In a small hydraulic valve, a spring at each end holds the spool central through a loose washer that rests on a shoulder in the body. Design this washer. Distances run outward from the shoulder.

- Shoulder: flat, from 12.8 to 18 mm diameter.
- Spool: a 5.5 mm stem passes through the washer. Round it, a rim 11.2 mm across lies level with the shoulder at rest; shifting the spool lifts one washer by 2 mm.
- Spring: 9 mm outside, 0.9 mm wire, pressing with 9 N at rest and 17 N when shifted.
- End plug: a recess 15.4 mm across, with its floor at 3.5 mm, receives the lifted washer.
- Oil must pass freely between the spool's bore and the spring's room, at up to 150 cycles a minute.
- Surroundings: mineral oil.
- Quantity: 40,000 a year.

The washer must bridge from the spring to the shoulder without closing the bore. A round disc of this reach would cover the 12.8 mm mouth but for a thin gap round the stem and hold back the oil, so I use three arms with open spaces between them.

The arms reach 14.6 mm across, which puts 0.9 mm of each on the shoulder. The 6.2 mm hole lets the washer shift 0.35 mm on the stem. Even then 0.5 mm still bears, and the tips stay clear of the plug's recess, where they have 0.4 mm all round. Between the arms the edge draws in to a radius of 4.6 mm, just outside the spring's 4.5 mm, so the whole coil is supported.

At 1 mm thick, the lifted washer stops 0.5 mm short of the recess floor. At rest each arm carries only 9 / 3 = 3 N, and the spool's rim backs the lifted washer under the spring, so plain DC01 strip is enough. It is pierced, blanked and tumbled, and its corners are rounded.

CAD program (CadQuery, mm):

```python
"""Spring washer."""

from math import cos, radians, sin
import cadquery as cq

STAR_TIP, STAR_ARM, STAR_ROOT, STAR_HOLE, STAR_T = 7.2, 2, 4.6, 6.2, 1  # oil passes between its three arms
STAR = [(x * cos(radians(a)) - y * sin(radians(a)), x * sin(radians(a)) + y * cos(radians(a))) for a in (0, 120, 240)
        for x, y in ((STAR_TIP, -STAR_ARM), (STAR_TIP, STAR_ARM), (STAR_ROOT / 2, STAR_ROOT * sin(radians(60))))]

washer = (
    cq.Workplane("XY")
    .polyline(STAR).close()
    .extrude(STAR_T)
    # roots between the arms
    .edges("|Z").filter(lambda e: e.Center().Length < STAR_TIP).fillet(3)
    # corners of the arm tips
    .edges("|Z").filter(lambda e: e.Center().Length > STAR_TIP).fillet(1.5)
    .faces(">Z").workplane(origin=(0, 0, 0))
    .hole(STAR_HOLE)
)

result = washer
```
